Three geared motors that drive a painting robot's wrist hang from a plate across its hollow arm, which also closes the motors' air-filled room against the rest. The plate is squeezed between two arm flanges of 182 × 194 mm by four M8 screws at 154 × 170 mm about the arm's axis, and placed by two 8 mm dowels 76 mm either side of the axis along the longer direction; the joint passes about 600 N·m of bending. The gearheads are 60 mm square, with 40 mm spigots 3 mm long and four M5 on 52 mm; their axes lie 45, 46.25 and 46.25 mm out, at 45°, −45° and −135° from the shorter direction. Each unit weighs 2.8 kg, is 210 mm long and turns with up to 48 N·m; 300 plates a year.

The three spigot bores set how true the drive shafts run, so I want a flat plate with all bores cut in one set-up. It is 12 mm aluminium plate, laser-cut to outline and then bored.

The outline, 180 × 194 mm, follows the flanges, so they press on it all round and the arm's bending only squeezes it. The three bores leave at least 24 mm of plate between them, and the square gearheads stand at least 4.5 mm apart.

The M5 screws come from the side away from the motors. Their heads sink 5 mm deep and lie flush, which leaves 7 mm under each. At 48 N·m a screw's share is 48 / (4 × 0.026) = 460 N, little for an M5.

One dowel has a round hole. The other has a slot 1.5 mm longer than wide that points at the first, so a small error in their distance doesn't jam the joint. Apart from the screw holes there is no other opening, as the gearheads close the bores. The plate and the gearheads' flanges are set in liquid gasket, since dry metal faces would leak the room's air.

The model, in CadQuery:

```python
"""Bulkhead. The origin lies on the arm's axis, 1220 beyond the plate, where the wrist's first two axes cross.
z runs along the arm toward the wrist and x along the plate's shorter direction; the motors hang on the -z face."""

import math
import cadquery as cq

UPPER_L = 1620
DOWEL_SLOT = 1.5  # a second dowel's slot is so much longer than wide


def polar(r, angle):
    return r * math.cos(math.radians(angle)), r * math.sin(math.radians(angle))


def circle_of(count, r, start=0):
    return [polar(r, start + 360 * k / count) for k in range(count)]


def corners(a, b):
    return [(i * a, j * b) for i, j in ((1, 1), (-1, 1), (-1, -1), (1, -1))]


PINION_TEETH = 17
BULKHEAD_X, BULKHEAD_T = -400, 12
TUBE_FLANGE = (97, 91, 10)
TUBE_SCREWS = corners(85, 77)
TUBE_DOWELS = [(76, 0), (-76, 0)]
SPUR_MODULE = 1.25
SLEEVE_TEETH = 57
ROLL_TEETH = 89
WRIST_DRIVES = {"roll": (45, SPUR_MODULE * (ROLL_TEETH - PINION_TEETH) / 2, -80, 8, 10),
                "bend": (-45, SPUR_MODULE * (SLEEVE_TEETH + PINION_TEETH) / 2, -100, 15, 16),
                "spin": (-135, SPUR_MODULE * (SLEEVE_TEETH + PINION_TEETH) / 2, -113, 10, 12)}
SHAFTS = [polar(r, a) for a, r, *_ in WRIST_DRIVES.values()]
GEARHEAD_Z = -UPPER_L - BULKHEAD_X - BULKHEAD_T
GEARHEAD_SCREWS = circle_of(4, 26, 45)


def shifted(points, by):
    return [(p[0] + by[0], p[1] + by[1]) for p in points]


BULKHEAD_DOWELS = [p[::-1] for p in TUBE_DOWELS]

bulkhead = (
    cq.Workplane("XY", origin=(0, 0, GEARHEAD_Z))
    .rect(2 * (TUBE_FLANGE[1] - 1), 2 * TUBE_FLANGE[0])
    .extrude(BULKHEAD_T)
    .edges("|Z").chamfer(TUBE_FLANGE[2])
    .edges("|Z").fillet(12)
)

# A bored seat with its lead-in.
bulkhead = (
    bulkhead.faces(">Z").workplane()
    .pushPoints(SHAFTS).hole(40)
    .faces("<Z").edges("%CIRCLE").edges(cq.selectors.RadiusNthSelector(-1)).chamfer(0.5)
)

bulkhead = (
    bulkhead.faces(">Z").workplane()
    .pushPoints([p for shaft in SHAFTS for p in shifted(GEARHEAD_SCREWS, shaft)])
    .cboreHole(5.5, 9.5, 5)
    .pushPoints([p[::-1] for p in TUBE_SCREWS]).hole(9)
)

# They take the mating piece's two dowels. The slot points at the hole, so the dowels' distance may stray
hole, slot = BULKHEAD_DOWELS
bulkhead = (
    bulkhead.faces(">Z").workplane()
    .pushPoints([hole]).hole(8)
    .pushPoints([slot]).slot2D(8 + DOWEL_SLOT, 8, 90).cutThruAll()
)

result = bulkhead
```
